- Job: holds a fixed upright pin in the middle of a trolley's front axle. The lever that passes the steering on to both wheels turns on this pin.
- The axle beam is a tube, 40 mm wide, 60 mm high, 4 mm wall. The pin stands on its centreline.
- Pin: 20 mm in diameter, put in from below, with a 4 mm head under the beam. For a press fit, the 12 mm next to the head are 0.04 mm over size; the rest is 0.04 mm under. It must not turn or work loose.
- The lever's lower bush has a 32 mm flange, which rests on this part's top.
- Steering forces tip the pin with up to 150 N·m at the beam's top face.
- Splashed with mud. One per machine, 200 a year.

A pin fixed to one 4 mm wall would flex it at every turn of the steering. The boss therefore goes right through the beam and is welded at top and bottom. The 150 N·m becomes two opposite forces on walls whose middles are 56 mm apart, 2.7 kN each.

It is a ring turned from S355: 30 mm outside, 20 mm bore, 68 mm long. The beam is only 40 mm wide, so a boss as wide as that would cut its side walls away; 30 mm leaves about 5 mm on each side. The 5 mm wall is enough for a press fit on the pin. The length stands 4 mm proud at both faces, which gives the welds an edge and the bush's flange a seat clear of the weld. The welds draw the ring in, so the bore is first turned 0.2 mm under size, and reamed to 20 H7 after welding. The bore and the top face, on which the bush's flange turns, are masked when the axle is coated.

CAD program (build123d, mm):

```python
"""Relay boss."""

from build123d import *

LEAD_IN = 0.5
KINGPIN_D = 20
RELAY_BOSS = (30, 68)


def outline(points, mode=Mode.ADD):
    """A polygon in the open sketch, whichever way round its corners are given."""
    points = [tuple(p)[:2] for p in points]
    area = sum(a[0] * b[1] - b[0] * a[1] for a, b in zip(points, points[1:] + points[:1]))
    Polygon(*(points if area > 0 else points[::-1]), align=None, mode=mode)


def turned(outside, inside=(), edge=LEAD_IN):
    """A turned body along Z from 0: steps of (diameter, length) outside and in the bore, with lead-ins at both ends."""

    def side(steps, way):
        points, z = [], 0
        for d, length in steps:
            points += [(d / 2, z), (d / 2, z + length)]
            z += length
        (r0, _), (r1, _) = points[0], points[-1]
        return [(r0 + way * edge, 0), (r0, edge), *points[1:-1], (r1, z - edge), (r1 + way * edge, z)] if edge else points

    length = sum(step[1] for step in outside)
    with BuildSketch(Plane.XZ) as half:
        outline(side(outside, -1) + (side(inside, 1) if inside else [(0, 0), (0, length)])[::-1])
    revolve(half.sketch, Axis.Z)


d = RELAY_BOSS[0]
bore = KINGPIN_D
length = RELAY_BOSS[1]

with BuildPart() as ring:
    turned([(d, length)], [(bore, length)])

result = ring.part
```
